A truck's drive gearbox hangs under a slewing bearing, with the motor on top, and its top is covered, which leaves no dry place for a breather. One of the M10 screws that hold the bearing has to let it breathe.

- The screw's seat is 11 mm down an 18 mm counterbore. Below it are 41 mm of clearance holes, then a 14 mm plate threaded M10, with the gearbox's air space beneath.
- Oil stands 25 mm below that plate.
- The motor's flange begins 10 mm from the screw's axis. Its body above is 10.5 mm from that axis up to 47 mm above the seat, 13.5 mm from there to 181 mm, and 10.5 mm again up to its top at 211 mm. The frame's deck is 28 mm above the seat.
- The breather has an M8 x 1 thread, 8 mm long, and must sit clear of the deck.
- Clamp with at least 10 kN; tilting loads add about 2.6 kN.
- A spanner must reach it with the motor in place.
- 200 a year.

The screw has to clamp and carry air at once, so it is a hollow M10 with a tall head. The shank is 55 mm, which fills the 14 mm thread exactly. The head is 16 mm across, to fit the counterbore and pass the flange by 2 mm. It is 50 mm tall, so the breather stands 22 mm above the deck. Its top 10 mm is a hexagon, 13 mm across, for a socket.

With the motor in place, two flats can't be sure of a spanner. If they are 14 mm apart and face the motor when the screw is tight, 3.5 mm is left for a jaw about 8 mm thick. The hexagon's socket is about 18 mm across and goes on from above, once the breather is out. It passes the motor by 1.5 mm, and a 250 mm extension brings the ratchet above the motor's top.

A 5 mm bore leaves about 38 mm² of the thread's 58. At 10 kN of clamping and 2.6 kN from tilting that is about 330 MPa, so it is turned from heat-treated 42CrMo4.

A single 5 mm hole right through would be 105 mm deep, 21 diameters. Drilling from both ends avoids it: 7 mm from the top for 46 mm, which is also the core for the M8 x 1 thread, and 5 mm from below to meet it. Zinc plating protects it.

CAD program (CadQuery, mm):

```python
"""Vent screw."""

from math import cos, radians, tan
import cadquery as cq

VENT_HEAD = (16, 50)
VENT_FLATS = (13, 10)  # a hexagon for a socket: across its flats, height
VENT_BORE = 5
BREATHER_THREAD = (8, 1, 10)
RING_SCREW_LENGTH = 55


def turned(*profile):
    """Revolves (radius, z) corners about z."""
    return cq.Workplane("XZ").polyline(profile).close().revolve(360, (0, 0, 0), (0, 1, 0))


VENT_DRILLED = VENT_HEAD[1] - 4


def make_vent_screw():
    (head, top), (flats, grip), (d, pitch, depth), end = VENT_HEAD, VENT_FLATS, BREATHER_THREAD, -RING_SCREW_LENGTH
    core, floor = (d - pitch) / 2, top - VENT_DRILLED
    point = (VENT_BORE / 2, floor - (core - VENT_BORE / 2) * tan(radians(20)))  # the tapping drill's cone
    screw = turned((VENT_BORE / 2, end), (4, end), (5, end + 1), (5, 0), (head / 2, 0), (head / 2, top), (core, top), (core, floor), point)  # M10
    upper = cq.Workplane("XY", origin=(0, 0, top))
    thread = upper.circle(d / 2).extrude(-depth)
    # what is milled away round the hexagon
    milled = upper.circle(head).polygon(6, flats / cos(radians(30))).extrude(-grip)
    return screw.cut(thread).cut(milled)


result = make_vent_screw()
```
